A motor is sold with a small two-blade propeller for bench checks. It should blow enough to show throttle and direction, yet let one hand hold the model.

- Standing pull below 5 N, at speeds up to 14,800 rpm.
- Turns inside a 150 mm guard.
- Pulls forward when turning clockwise seen from behind, so that drag tightens the right-hand nut.
- Stud: 6 mm, plain for the first 2.3 mm from the seat, then M6. A 0.3 mm fillet joins it to the seat.
- Seat: the face of a hexagon, 9 mm across flats. A nut with a flat face of over 15 mm clamps from the front with 800 N.
- The clamped hub passes on up to 0.38 N m by friction.
- 5,000 a year at toy-shop cost, used outdoors.

Disc and pitch set the pull. At 136 mm across and 76 mm of pitch I estimate 3.5 N standing, to be tested.

At 14,800 rpm each blade pulls on its root with about 220 N. With bending that makes an estimated 35 MPa, which suits PA6 with 30% glass. Moulding gives the twisted blades at no extra cost. The mould parts along the blades' edges, which are made as narrow lands between bevels.

The chord grows from 6.4 mm at radius 20 to 20 mm at radius 58, then rounds off to the tip. The hub is 13 mm across and 3.3 thick, with a 10.5 mm land raised 0.3 mm on each face, so that clamping happens near the stud.

The bore is cored, then reamed to 6.03 mm to centre on the plain length. Friction on the seat holds 800 × 0.2 × 4 mm = 0.64 N m. The seat carries about 22 MPa, so the nylon will creep and the nut needs retightening.

CAD program (build123d, mm):

```python
"""Propeller, built about the middle of its hub. +Z points forward; the face on the seat is at z = -1.95, countersunk to clear the stud's fillet."""

import math
from build123d import *

LEAD_IN = 0.3
STUD_D = 6
PROP_HUB_L = 3.3
LAND_D, LAND_H = 10.5, 0.3  # raised lands on which hexagon and nut clamp
PROP_HUB_D, PROP_BORE = 13, STUD_D + 0.03  # reamed
EDGE_LAND, SHORT_BEVEL, LONG_BEVEL = 1 / 3, 0.2, 0.45  # heights along the axis, as shares of the edge's depth
NOSE_L, NOSE_RUN, TAIL_L, TAIL_RUN = 0.12, 0.3, 0.05, 0.18  # the short and the long bevel of each edge, as shares of the chord
PROP_PITCH, CAMBER = 76, 0.035  # 3 inch pitch, the same from the shank to the tip; it sets the chord
BLADE_X = 0.5  # middle of the chords; the blade's 220 N of pull at top speed then stresses the shank to 35 MPa
BLADE_ROOT = [
    (-3, -5.5, 3.0, 0.2, -0.1, 2.3, 0),
    (5, -6.6, 3.8, 0.4, -0.2, 2.4, 0),
    (12, -4.2, 3.0, 1.3, -0.7, 3, 0.3),
    (20, -3.2, 3.2, 2.2, -0.9, 3, 1),
]
BLADE_EDGES = [
    (28, 2.5, -1.2, 3, 0.9),
    (36, 2.5, -1.6, 3, 0.4),
    (44, 2.4, -2.0, 3, 0.1),
    (52, 2.1, -2.4, 3, 0),
    (58, 1.7, -2.5, 3, 0),
    (62, 1.2, -2.5, 3, 0),
    (65, 0.4, -2.4, 2.8, 0),
    (67, -0.4, -2.0, 2.4, 0),
    (68, -0.9, -1.5, 1.5, 0),
]
BLADE = BLADE_ROOT + [(radius, *(BLADE_X + side * math.pi * radius * (lead_z - trail_z) / PROP_PITCH for side in (-1, 1)), lead_z, trail_z, *rest)
                      for radius, lead_z, trail_z, *rest in BLADE_EDGES]


def blade_section(lead, trail, lead_z, trail_z, depth, added):
    """The back and the face of a cambered section, each as five points (x, z) from the leading to the trailing edge's land."""
    chord, land, short, long = trail - lead, depth * EDGE_LAND / 2, depth * SHORT_BEVEL, depth * LONG_BEVEL
    sides = []
    for way, nose, nose_h, tail, tail_h in ((1, NOSE_L, short, TAIL_RUN, long), (-1, NOSE_RUN, long, TAIL_L, short)):
        first, last = (lead + nose * chord, lead_z + way * (land + nose_h)), (trail - tail * chord, trail_z + way * (land + tail_h))
        crown = ((first[0] + last[0]) / 2, (first[1] + last[1]) / 2 + CAMBER * chord + way * added / 2)
        sides.append([(lead, lead_z + way * land), first, crown, last, (trail, trail_z + way * land)])
    return sides


def moulded_propeller():
    """Hub and blades without the bore."""
    with BuildPart() as blade:
        for radius, *sizes in BLADE:
            back, face = blade_section(*sizes)
            with BuildSketch(Plane.XZ.offset(-radius)):
                with BuildLine():
                    Polyline(face[1], face[0], back[0], back[1])
                    ThreePointArc(*back[1:4])
                    Polyline(back[3], back[4], face[4], face[3])
                    ThreePointArc(*face[3:0:-1])
                make_face()
        loft()
        Cylinder(PROP_HUB_D / 2 - 1, 2 * PROP_HUB_L, mode=Mode.SUBTRACT)
    with BuildPart() as propeller:
        Cylinder(PROP_HUB_D / 2, PROP_HUB_L)
        Cylinder(LAND_D / 2, PROP_HUB_L + 2 * LAND_H)
        with PolarLocations(0, 2):
            add(blade.part)
    return propeller.part


with BuildPart() as propeller:
    add(moulded_propeller())
    with Locations(Plane(origin=(0, 0, -PROP_HUB_L / 2 - LAND_H), z_dir=(0, 0, -1))):
        CounterSinkHole(PROP_BORE / 2, PROP_BORE / 2 + LEAD_IN, counter_sink_angle=90)

result = propeller.part
```
